- Covers a floor robot's left wheel and swing arm, and holds the arm's pivot down.
- Datum: robot's centre on its underside; x rearward, y outward, z up, mm.
- Chassis curb, top z 14: x −61.8 to 46, y 88.6 to 132.9, rear outer corner cut back to x 29, y 116. The lower bearing halves stand on the chassis. So do three bosses for 2.9 mm tapping screws, top z 14: x 33, y 85; x 36, y 122; x −65.5, y 107.5.
- Pivot x −44.1, z 26.6: journals 27.8 across at y 85 to 91, 6 across at y 130 to 133. The arm is in place first.
- Running: axle x 7.8, z 24; tyre radius 33, y 93 to 110; gear case must stop at z 47.3, x −21.
- Hanging: the arm's upright lever, y 111 to 115 with a peg out to 124, must stop with its rear face at x −33.6.
- Spring: 11.9 N forward, at x 24, y 120.2, z 55; 28 mm lever.
- Microswitch: holes at y 103.4 and 109.9, 7.2 behind the hanging lever.
- A cliff sensor's wires run past the lever at about y 131, z 53, and must not touch it.
- Wheel load up to 22 N, 52 mm from the pivot.
- Ceiling z 65.
- 50,000 yearly.

Since the arm is already in place, the frame must come down over it. I make it a hood with two bearing notches open below, 0.12 and 0.15 mm larger in radius than their journals. A moulding core then draws straight out through them, without slides. ABS is stiff enough and cheap to mould.

Walls are 2.2 mm, the roof 2 mm. The roof's underside at 47.3 mm is the running stop. With 22 N on the wheel it takes (22 × 52 − 11.9 × 28) / 23 = 35 N, passed to three screws through ears at the curb. A slot in the roof lets the lever through, and its rear edge is the hanging stop.

Over the tyre the roof rises in an arch with 2.8 mm of room. The spring hooks on a 4.5 mm hollow post with a rib in front; at its foot 11.9 × 5.7 / 8.7 = 8 MPa, low enough for a lasting load. A peg and a screw boss place the switch.

The part in CadQuery (millimetres):

```python
"""Left wheel frame. It is drawn as the right one, with y outward, and mirrored at the end, so that the result lies at -y."""

from math import atan2, cos, degrees, hypot, radians, sin
import cadquery as cq

DRAFT = 0.7
BELLY = 34  # the underside above the hanging tyres
WALL = 3
H_TOP = 71
CLEAR = 3.3
S_BOSS = 5
R_TYRE = 33
ARM, ARM_DROP, ARM_SWING = 52, 32, 29.2  # arm length and travel
X_PIVOT = -ARM * cos(radians(ARM_DROP))
H_PIVOT = R_TYRE - BELLY + ARM * sin(radians(ARM_DROP))
Y_CASE = 110.6  # inner face of the gear case
R_SLEEVE = 13.9
R_TRUNNION = 3
LEVER, LEVER_LEAN, LEVER_R, PEG_D, W_SPRING = 29, 14, 3.5, 4.5, 9.6  # spring lever
HOOD = [(-61.8, 88.6), (46, 88.6), (46, 116), (29, 116), (29, 132.9), (-61.8, 132.9)]
H_CURB, H_HOOD, HOOD_T, TYRE_ROOM = 14, 49.3, 2.2, 2.8
HOOD_SCREWS = [(33, 85), (36, 122), (-65.5, 107.5)]
X_ANCHOR, H_ANCHOR = 24, 55
Y_DROP, DROP_OUT = 106.6, 2.2  # drop switch: the spring lever presses its leaf to 7.2 from its holes, and it trips at 8.5


def polar(r, angle, centre=(0, 0)):
    return centre[0] + r * cos(radians(angle)), centre[1] + r * sin(radians(angle))


AXLE_UP = polar(ARM, ARM_SWING - ARM_DROP, (X_PIVOT, H_PIVOT))
LEVER_TIP = polar(LEVER, 90 - LEVER_LEAN, (X_PIVOT, H_PIVOT))
X_STOP = LEVER_TIP[0] + LEVER_R
DROP_PEG, DROP_SCREW = ((X_STOP + DROP_OUT + 5, Y_DROP - s * 3.25) for s in (-1, 1))  # the switch's two holes, 6.5 apart


def block(x0, x1, y0, y1, z0, z1, draft=0):
    """A block from z0 up to z1, narrowing upward by the draft."""
    return (
        cq.Workplane("XY", origin=((x0 + x1) / 2, (y0 + y1) / 2, z0))
        .rect(x1 - x0, y1 - y0)
        .extrude(z1 - z0, taper=draft)
    )


def posts(points, d, z0, z1, draft=DRAFT):
    return cq.Workplane("XY", origin=(0, 0, z0)).pushPoints(points).circle(d / 2).extrude(z1 - z0, taper=draft)


def hood_room(t):
    """The room under the right wheel frame, t outside its inner face."""
    outline = cq.Wire.makePolygon([cq.Vector(x, y, H_CURB) for x, y in HOOD], close=True)
    outline = outline.fillet2D(3, outline.Vertices())
    if t != HOOD_T:
        outline = outline.offset2D(t - HOOD_T)[0]
    hood = (
        cq.Workplane("XY", origin=(0, 0, H_CURB))
        .newObject([outline])
        .toPending()
        .extrude(H_HOOD - 2 + t * 2 / HOOD_T - H_CURB, taper=0.55)
    )

    x0, x1 = -30 - t, HOOD[1][0] - HOOD_T + t
    y0, y1 = HOOD[1][1] + HOOD_T - t, HOOD[2][1] - HOOD_T + t
    arch = (
        cq.Workplane("XY", origin=((x0 + x1) / 2, (y0 + y1) / 2, H_CURB))
        .placeSketch(cq.Sketch().rect(x1 - x0, y1 - y0).vertices().fillet(0.8 + t))
        .extrude(H_TOP - H_CURB, taper=0.55)
    )
    tyre = (
        cq.Workplane("XZ", origin=(0, 140, 0))
        .moveTo(*AXLE_UP)
        .circle(R_TYRE + TYRE_ROOM + t * 2 / HOOD_T)
        .extrude(60)
    )
    arch = arch.intersect(tyre).intersect(block(-50, 60, 80, 140, H_HOOD - 5, H_TOP))
    return hood.union(arch)


Y_SPRING = Y_CASE + W_SPRING


def notch(r, y0, y1):
    """Open below, for a journal that comes up into it."""
    return (
        cq.Workplane("XZ", origin=(0, y1, 0))
        .moveTo(X_PIVOT - r - 0.2, H_CURB - 1)
        .lineTo(X_PIVOT - r, H_PIVOT)
        .threePointArc((X_PIVOT, H_PIVOT + r), (X_PIVOT + r, H_PIVOT))
        .lineTo(X_PIVOT + r + 0.2, H_CURB - 1)
        .close()
        .extrude(y1 - y0)
    )


def make_right_wheel_frame():
    """A hood over wheel and arm: the upper halves of the arm's bearings, both its stops and the spring's anchor"""
    frame = hood_room(HOOD_T)
    for (xa, ya), (xb, yb) in zip(HOOD_SCREWS, ((33, 89), (29, 122), (-61.5, 107.5))):
        lug = (
            cq.Workplane("XY", origin=((xa + xb) / 2, (ya + yb) / 2, H_CURB))
            .slot2D(hypot(xb - xa, yb - ya) + 2 * 3.4, 2 * 3.4, degrees(atan2(yb - ya, xb - xa)))
            .extrude(WALL)
        )
        frame = frame.union(lug)
    frame = (
        frame
        .union(posts([DROP_PEG], 1.95, H_HOOD - 1, H_HOOD + 4))
        .union(block(-58, -30, Y_CASE + 15, Y_CASE + 16.6, H_HOOD - 1, H_ANCHOR + 4, DRAFT))  # keeps the cliff sensor's wires off the lever
        .union(posts([(X_ANCHOR, Y_SPRING)], PEG_D, H_HOOD - 1, H_ANCHOR + 4.5))
        .union(block(X_ANCHOR - 7, X_ANCHOR, Y_SPRING - 0.9, Y_SPRING + 0.9, H_HOOD - 1, H_ANCHOR - 4.2, DRAFT))
        .cut(hood_room(0))
        .cut(notch(R_SLEEVE + 0.12, 87, 93))
        .cut(notch(R_TRUNNION + 0.15, 129, 135))
        .cut(block(-56, X_STOP, Y_CASE - 0.8, Y_CASE + 14.4, H_HOOD - 3, H_HOOD + 1))
    )
    # the boss hangs from the hood and narrows downward
    boss = cq.Workplane("YX", origin=(*DROP_SCREW, H_HOOD - 1)).circle(S_BOSS / 2).extrude(4.2, taper=DRAFT)
    return (
        frame
        .union(boss)
        .cut(posts([DROP_SCREW], 1.55, H_HOOD - 6, H_HOOD, 0))
        .cut(posts(HOOD_SCREWS, CLEAR, H_CURB, H_CURB + WALL, 0))
        .cut(posts([(X_ANCHOR, Y_SPRING)], 1.9, H_HOOD - 3, H_ANCHOR + 3))
    )


result = make_right_wheel_frame().mirror("XZ")
```
